The dirt bin of a robot vacuum is carried by a wire handle on its cover, so the cover must hold the full bin. Heights are from the bin's rim, in mm.

- Bin: 145 × 110.5 outside, corner radius 12. A 2 mm foam seal on the rim is to be squeezed to 1.3.
- Catches on the outer walls, middle of each long side: undersides at −13.4, standing out 0.9; 12 wide at the rear, 20 in front. Each lies between two cheeks that stand out 2.6, from the rim down to −11.4; they are 17.4 apart at the rear, 25.4 in front.
- Free space beyond the walls: 8 at the rear, down to −23.9; 4.2 in front, down to −17.4.
- Handle: 2 mm wire, pivots 57.5 ahead of the bin's rear edge at height 4.9; it folds flat either way, reaching 48.
- The robot's lid leaves 7.8 above the middle.
- Full bin: 4 N, with jerks.
- It opens with one thumb, fits one way round only, and shows the dirt level.

50,000 a year.

Clear ABS shows the dirt and bends enough for moulded latches. The plate is 2 mm thick and lies 1.3 mm above the rim, to give the seal its squeeze. Its middle rises to 7.0 mm, which stiffens it and still clears the lid by 0.8 mm.

Each latch is an arm, 1.8 mm thick at its root, with a barb that rides 0.7 mm over the top of its catch and then hooks about 0.55 mm under it. Over about 15 mm of free length, snapping on strains the arm by 1.5 × 1.8 × 0.7 / 15² = 0.8%, which ABS bears many times. Windows in the plate above the barbs let the mould form them without slides.

The latches are as different in width as the gaps between the cheeks: turned round, the front one, 24.8 mm wide, lands on the rear cheeks, so the cover fits one way only. The rear arm flares out into a thumb tab, which uses the deeper space there.

Two bearings on the raised middle take the wire's ends in blind 2.2 mm holes. Four small rests hold the handle level when it is folded to either side.

The model, in CadQuery:

```python
"""Bin cover. z is up from the ground under the robot, with the bin's rim at 72.4; +y is forward, with the bin's rear edge at -76.5."""

import cadquery as cq


def pair(x, y):
    """A place on the right and its twin on the left."""
    return [(x, y), (-x, y)]


THIN = 2.0
DRAFT = 1
SIDES = {"Right": 1, "Left": -1}
BIN_L = 145
BIN_Y = (-76.5, 34)
COVER_Z, CROWN_X, CROWN_Y, CROWN_Z = 73.7, 64, (-46, 25), 79.4
CATCH_Z, CATCH_OUT, LATCH_T, THUMB = 59, 0.9, 1.8, (5.6, 50)
LATCHES = [(BIN_Y[0], -1, 12), (BIN_Y[1], 1, 20)]  # wall, way out, width: turned round, the wide one lands on the narrow one's cheeks
BAIL_Y = -19
BAIL_Z = 77.3
BAIL_D = 2
BAIL_HOLE_X = 58.8
BAIL_REACH = 48


def between(xs, ys, z, r=0):
    """A rectangle given by its sides, at height z."""
    plan = cq.Sketch().rect(abs(xs[1] - xs[0]), abs(ys[1] - ys[0]))
    if r:
        plan = plan.vertices().fillet(r)
    return cq.Workplane("XY", origin=(sum(xs) / 2, sum(ys) / 2, z)).placeSketch(plan)


def posts(length, width, places, r):
    """Rounded rectangles at several places."""
    return cq.Sketch().push(places).rect(length, width).reset().vertices().fillet(r)


def crown(wall):
    """The raised middle of the bin's cover."""
    return between(
        (-CROWN_X + wall, CROWN_X - wall), (CROWN_Y[0] + wall, CROWN_Y[1] - wall), COVER_Z + 1 - wall, 8 - wall
    ).extrude(CROWN_Z - COVER_Z - 1, taper=4)


def rear_latch(*section):
    """A section (distance from the arm's inner face, height) over the drafted width of the rear latch."""
    y, way, width = LATCHES[0]
    points = [(y + way * (CATCH_OUT + 0.1 + out), z) for out, z in section]
    sides = (
        cq.Workplane("XY", origin=(0, y, COVER_Z))
        .rect(width + 4.8, 40)
        .extrude(THUMB[1] - 2 - COVER_Z, taper=0.6)
    )
    return cq.Workplane("YZ").polyline(points).close().extrude(width, both=True).intersect(sides)


ledge = COVER_Z + THIN
cover = between((-BIN_L / 2, BIN_L / 2), BIN_Y, COVER_Z, 12).extrude(THIN, taper=2)

for y, way, width in LATCHES:  # latches: an arm, and a barb under a window
    back, foot, sides = y + way * (CATCH_OUT + 0.1), CATCH_Z - 2.6, (-width / 2 - 2.4, width / 2 + 2.4)
    cover = cover.union(between(sides, (y - way, back + way * LATCH_T), COVER_Z).extrude(THIN))
    if way > 0:
        arm = between(sides, (back, back + LATCH_T), COVER_Z).extrude(foot - COVER_Z, taper=0.6)
    else:  # the rear one flares out into a tab for the thumb
        arm = rear_latch(
            (0, COVER_Z),
            (0.2, foot),
            (THUMB[0] - 1.4, THUMB[1] - 0.8),
            THUMB,
            (LATCH_T + 0.2, foot + 0.5),
            (LATCH_T, COVER_Z),
        )
    barb = (
        cq.Workplane("YZ")
        .polyline([
            (back + 0.4 * way, CATCH_Z - 0.1),
            (back - 0.8 * way, CATCH_Z - 0.1),
            (back - 0.8 * way, CATCH_Z - 0.6),
            (back + 0.4 * way, foot),
        ])
        .close()
        .extrude(width / 2 - 1, both=True)
    )
    cover = cover.union(arm).union(barb)

for y, way, width in LATCHES:
    window = between(
        (-width / 2 + 0.7, width / 2 - 0.7), (y - 0.2 * way, y + way * (CATCH_OUT + 0.5)), ledge
    ).extrude(CATCH_Z - 0.1 - ledge, taper=0.6)
    cover = cover.cut(window)

cover = cover.union(crown(0)).cut(crown(THIN))

# bearings of the handle
bearings = (
    cq.Workplane("XY", origin=(0, 0, CROWN_Z - 1))
    .placeSketch(posts(6, 5, pair(CROWN_X - 3.6, BAIL_Y), 1))
    .extrude(COVER_Z + 1 - (CROWN_Z - 1), taper=DRAFT)
)
# its rests
rests = (
    cq.Workplane("XY", origin=(0, 0, ledge))
    .placeSketch(posts(4, 3, [(x, BAIL_Y + way * BAIL_REACH) for x in (-40, 40) for way in (1, -1)], 1))
    .extrude(BAIL_Z - BAIL_D / 2 - ledge, taper=DRAFT)
)
cover = cover.union(bearings).union(rests)

for side in SIDES.values():
    cover = cover.cut(
        cq.Workplane("YZ", origin=(side * BAIL_HOLE_X, BAIL_Y, BAIL_Z))
        .circle((BAIL_D + 0.2) / 2)
        .extrude(side * (CROWN_X + 1 - BAIL_HOLE_X))
    )

result = cover
```
